- Upright carrier of a belt drive, holding motor, idler and swinging belt arm in line. 100 a year.
- Datum: points are (y, h), y rearward from the bed's middle, h above its ways. The bed ends at y = 250.
- Stands on a foot whose top is h = 24, held by M8 screws from below at y = ±60 and ±150.
- Motor, 15.5 kg, on the left face: axis (366, 78), spigot 130 × 3.5, four M10 on a 165 circle.
- Right face: arm pivot (235, 484), a bolt with 20 mm neck and M12 thread, and a 56 mm friction washer. Arm lock (-200, 297), M12, with a 42 mm washer; its M6 guide pin at (-200, 278).
- A 12 mm pin in the arm stops on the post's front edge, y = 205: at h = 552 with the arm raised, at h = 416 with it lowered.
- Cover of the motor's pulley, on the right face: M6 at (434, 103) and (341, 10).
- Idler on an M10 axle, adjustable from (16, 140) to (176, 260), or mirrored in front.
- The belt lifts the locked arm with up to 170 N m.
- The whole unit, 65 kg, is craned in.

One flat plate holds every axis, so motor, idler and arm are aligned by one piece. It is S235, 20 mm thick. That leaves 6 mm of metal either side of the M8 threads in its lower edge, and room at the pivot for a 9 mm deep pilot bore below the washer's recess, followed by 10 mm of M12 thread.

The outline is laser cut, with stock on the edge that stands on the foot. The portal mill then finishes that edge, the seats, slots and holes. Behind the bed a tail drops to h = -30 to surround the motor flange, 8 mm clear of the bed. A post 70 mm wide rises to h = 562 for the pivot and, above it, the raised arm's stop.

The friction washers sit in recesses 1 mm deep, which centre them. Two 10.2 mm slots form a V for the idler's two ranges. The motor spigot's seat is 4.5 mm deep, so the flange bears before the spigot bottoms. A thread in the post's top takes a lifting eye.

The part in FreeCAD (millimetres):

```python
"""Drive plate. Upright plate with the arm's post, the idler's slots and the IEC 90 B5 seat."""

import math
import FreeCAD as App
import Part
from FreeCAD import Vector

BED_W = 500
SIDES = (-1, 1)
DRIVE_T = 20
DRIVE_TOP = 320
DRIVE_EDGE = 2
DRIVE_FOOT_T = 24
DRIVE_SCREW_Y = (-150, -60, 60, 150)
POST_Y, POST_TOP = (205, 275), 562
TAIL_FRONT, TAIL_ROOT, TAIL_Y, TAIL_LOW, TAIL_TOP = BED_W / 2 + 8, 7, 475, -30, 186  # part of the plate that carries the motor
VEE_LOW, VEE_END, VEE_W = (16, 140), (176, 260), 10.2  # two slots in a V
MOTOR = (366, 78)
MOTOR_SPIGOT = 130
MOTOR_CIRCLE = 165
MOTOR_SEAT, MOTOR_BOLTS = MOTOR_SPIGOT + 0.04, range(45, 360, 90)
PULLEY_FLANGE_D = 80
HOOD_T = 2
HOOD_SCREW = 25
HOOD_WALL = PULLEY_FLANGE_D / 2 + 1.2  # nearer to the pulley's flanges than the belt is thick
PIVOT = (235, 484)
LINING_FLOOR = DRIVE_T - 1
LINING_ROOM = 0.5
PIVOT_D = 20
PIVOT_LINING_D = 56
PIVOT_FLOOR = 10
LOCK = (-200, 297)
JAW_D = 42
LOCK_STUD = (12, 32)
LOCK_PIN_R = 19
LOCK_PIN_BODY = (10, 13)
LOCK_PIN = (LOCK[0], LOCK[1] - LOCK_PIN_R)
X = Vector(1, 0, 0)
Y = Vector(0, 1, 0)
Z = Vector(0, 0, 1)


def polar(radius, angle, centre=(0, 0)):
    return centre[0] + radius * math.cos(math.radians(angle)), centre[1] + radius * math.sin(math.radians(angle))


def outline(corners):
    """Face at x = 0 through square corners (y, z) or (y, z, radius)."""
    points = [Vector(0, c[0], c[1]) for c in corners]
    bends = []
    for i, corner in enumerate(corners):
        p = points[i]
        radius = corner[2] if len(corner) > 2 else 0
        a = (points[i - 1] - p).normalize() * radius
        b = (points[(i + 1) % len(points)] - p).normalize() * radius
        bends.append((p + a, p + (a + b) * (1 - math.sqrt(0.5)), p + b, radius))
    edges = []
    for i, (start, middle, end, radius) in enumerate(bends):
        edges.append(Part.LineSegment(bends[i - 1][2], start).toShape())
        if radius:
            edges.append(Part.Arc(start, middle, end).toShape())
    return Part.Face(Part.Wire(edges))


def oblong(a, b, width):
    """Face at x = 0 of a slot between two centres (y, z)."""
    a, b = Vector(0, *a), Vector(0, *b)
    along = (b - a).normalize() * (width / 2)
    across = X.cross(along)
    return Part.Face(Part.Wire([
        Part.LineSegment(a + across, b + across).toShape(),
        Part.Arc(b + across, b + along, b - across).toShape(),
        Part.LineSegment(b - across, a - across).toShape(),
        Part.Arc(a - across, a - along, a + across).toShape()]))


def bevel(corner, a, b, run):
    """Wedge that takes off an edge: its corner, the directions of its two legs, and its run."""
    return Part.Face(Part.makePolygon([corner, corner + a * DRIVE_EDGE, corner + b * DRIVE_EDGE, corner])).extrude(run)


def holes(places, along, d, depth):
    return [Part.makeCylinder(d / 2, depth, Vector(*p), along) for p in places]


HOOD_HOLES = [(HOOD_WALL + HOOD_T + HOOD_SCREW, HOOD_SCREW), (-HOOD_SCREW, -HOOD_WALL - HOOD_T - HOOD_SCREW)]  # from the motor's axis
HOOD_SCREWS = [(MOTOR[0] + y, MOTOR[1] + h) for y, h in HOOD_HOLES]
LINING_SEATS = [(PIVOT, PIVOT_LINING_D + LINING_ROOM), (LOCK, JAW_D + LINING_ROOM), (LOCK_PIN, LOCK_PIN_BODY[0] + 2)]
DRIVE_BEVELS = [
    (Vector(0, -BED_W / 2, DRIVE_FOOT_T), X, Y, Z * (DRIVE_TOP - DRIVE_FOOT_T)),
    (Vector(DRIVE_T, -BED_W / 2, DRIVE_FOOT_T), -X, Y, Z * (DRIVE_TOP - DRIVE_FOOT_T)),
    (Vector(DRIVE_T, -BED_W / 2, DRIVE_FOOT_T), -X, Z, Y * BED_W)]  # the front edges, and the seam with the foot
stock = 0

plate = outline([
    (-BED_W / 2, DRIVE_FOOT_T - stock), (TAIL_FRONT, DRIVE_FOOT_T - stock, TAIL_ROOT), (TAIL_FRONT, TAIL_LOW, 6), (TAIL_Y, TAIL_LOW, 20), (TAIL_Y, TAIL_TOP, 20),
    (POST_Y[1], TAIL_TOP, 10), (POST_Y[1], POST_TOP, 40), (POST_Y[0], POST_TOP, 4), (POST_Y[0], DRIVE_TOP, 10), (-BED_W / 2, DRIVE_TOP, 3)]).extrude(X * DRIVE_T)

cuts = [oblong(*[(s * y, h) for y, h in (VEE_LOW, VEE_END)], VEE_W).extrude(X * DRIVE_T) for s in SIDES]
if not stock:
    cuts += [bevel(*b) for b in DRIVE_BEVELS]
cuts += holes([(0, *MOTOR)], X, MOTOR_SEAT, 4.5)
cuts += holes([(0, *MOTOR)], X, 60, DRIVE_T)
cuts += holes([(0, *polar(MOTOR_CIRCLE / 2, a, MOTOR)) for a in MOTOR_BOLTS], X, 10, DRIVE_T)
cuts += holes([(0, *PIVOT)], X, 12, DRIVE_T)
cuts += holes([(PIVOT_FLOOR, *PIVOT)], X, PIVOT_D, DRIVE_T)
cuts += holes([(0, *LOCK)], X, LOCK_STUD[0], DRIVE_T)
for centre, d in LINING_SEATS:
    cuts += holes([(LINING_FLOOR, *centre)], X, d, DRIVE_T)
cuts += holes([(DRIVE_T, *p) for p in (LOCK_PIN, *HOOD_SCREWS)], -X, 6, 15)
cuts += holes([(DRIVE_T / 2, y, DRIVE_FOOT_T) for y in DRIVE_SCREW_Y], Z, 8, 20)
cuts += holes([(DRIVE_T / 2, POST_Y[0] + 15, POST_TOP)], -Z, 8, 20)  # for an eye bolt
for tool in cuts:
    plate = plate.cut(tool)

result = plate.removeSplitter()
Part.show(result)
```
